Power leads and a signal cable enter and leave the hollow beams of a spraying drone at their sawn ends. Vibration would chafe them there. This part protects and steadies them.

Datum: the centre of the beam's end, x across, y up.

- Beam outside: 20 x 46 mm.
- Opening, right half, mirrored about x = 0: (4, 17), (5.5, 20), (8.4, 20), (8.4, 1.5), (6.5, -0.5), (6.5, -5.5), (8.4, -7.5), (8.4, -20), (5.5, -20), (4, -17); corners 0.8 mm.
- One beam carries two 8.5 mm leads at y = ±5.1; the other carries one 3.4 mm cable at y = -13. The same part must suit both.
- It goes in by hand, must stay in by itself, and may not stand out sideways past the beam.
- Spray, fertiliser, warm leads.
- 2,000 a year.

Rubber is soft on the leads and holds itself in the opening by its own squeeze. EPDM stands up to weather and fertiliser. The opening's outline is too intricate to cut from thick sheet with a flange on it, so the bush is compression moulded, parted under the flange.

The plug follows the opening 0.2 mm oversize all round and goes 10 mm deep. One degree of draft takes 0.17 mm off by the tip, so it enters easily and still fits tightly at the mouth. A 2 mm flange covers the sawn edge and stops it from going in too far; it stays 0.5 mm inside the beam's outline.

All three holes are in every bush, at the leads' own diameters, so one mould serves both beams. The two large holes leave 1.7 mm of rubber between the leads.

CAD program (CadQuery, mm):

```python
"""Beam bush. It keeps the leads off the beam's edges."""

import math
import cadquery as cq

DRAFT = 1
ARM_Z = 615
BEAM_W = 20
BEAM_H = 46
BEAM_WALL, BEAM_FLANGE, BEAM_RIB, BEAM_RIB_W, BEAM_BEAD = 1.6, 3, 6, 9, 3.5
JACKET_D = 3.4  # of the signal cables
BUSH_DEPTH, BUSH_FLANGE, BUSH_LEAD, BUSH_TRUNK = 10, 2, 5.1, (-13, JACKET_D)  # rubber bushes in the beams' ends grip the leads
CANOPY_SCREW_Z = 612
SUPPLY_D = 8.5  # AWG4


def both(half):
    """A whole outline from its right half."""
    return [*half, *((-p[0], *p[1:]) for p in reversed(half))]


def inset(points, by):
    """The corners of a polygon whose sides have moved inward."""
    corners = [cq.Vector(*p) for p in points]
    sides = list(zip(corners, corners[1:] + corners[:1]))
    hand = math.copysign(1, sum(a.cross(b).z for a, b in sides))
    normals = [cq.Vector(0, 0, hand).cross(b - a).normalized() for a, b in sides]
    return [p + (normals[i - 1] + normals[i]) * (by / (1 + normals[i - 1].dot(normals[i]))) for i, p in enumerate(corners)]


SIDES = (1, -1)


def beam_void():
    w, h, rib = BEAM_W / 2 - BEAM_WALL, BEAM_H / 2 - BEAM_FLANGE, BEAM_H / 2 - BEAM_RIB
    z, bead = CANOPY_SCREW_Z - ARM_Z, BEAM_W / 2 - BEAM_BEAD
    return both([(BEAM_RIB_W / 2 - 0.5, rib), (BEAM_RIB_W / 2 + 1, h), (w, h), (w, z + 4.5), (bead, z + 2.5), (bead, z - 2.5), (w, z - 4.5), (w, -h), (BEAM_RIB_W / 2 + 1, -h), (BEAM_RIB_W / 2 - 0.5, -rib)])


flange = (
    cq.Workplane("XY")
    .placeSketch(cq.Sketch().rect(BEAM_W - 1, BEAM_H - 1).vertices().fillet(1.5))
    .extrude(BUSH_FLANGE, taper=3)
)

# the plug narrows towards its tip
root = cq.Wire.makePolygon(inset(beam_void(), -0.2), close=True)
root = root.fillet2D(0.8, root.Vertices())
tip = root.offset2D(-BUSH_DEPTH * math.tan(math.radians(DRAFT)), "intersection")[0]
plug = cq.Solid.makeLoft([root, tip.translate(cq.Vector(0, 0, -BUSH_DEPTH))], True)

bush = flange.union(cq.Workplane(obj=plug))
for d, places in ((SUPPLY_D, [(0, s * BUSH_LEAD) for s in SIDES]), (BUSH_TRUNK[1], [(0, BUSH_TRUNK[0])])):
    bush = bush.cut(cq.Workplane("XY").pushPoints(places).circle(d / 2).extrude(BUSH_DEPTH, both=True))

result = bush
```
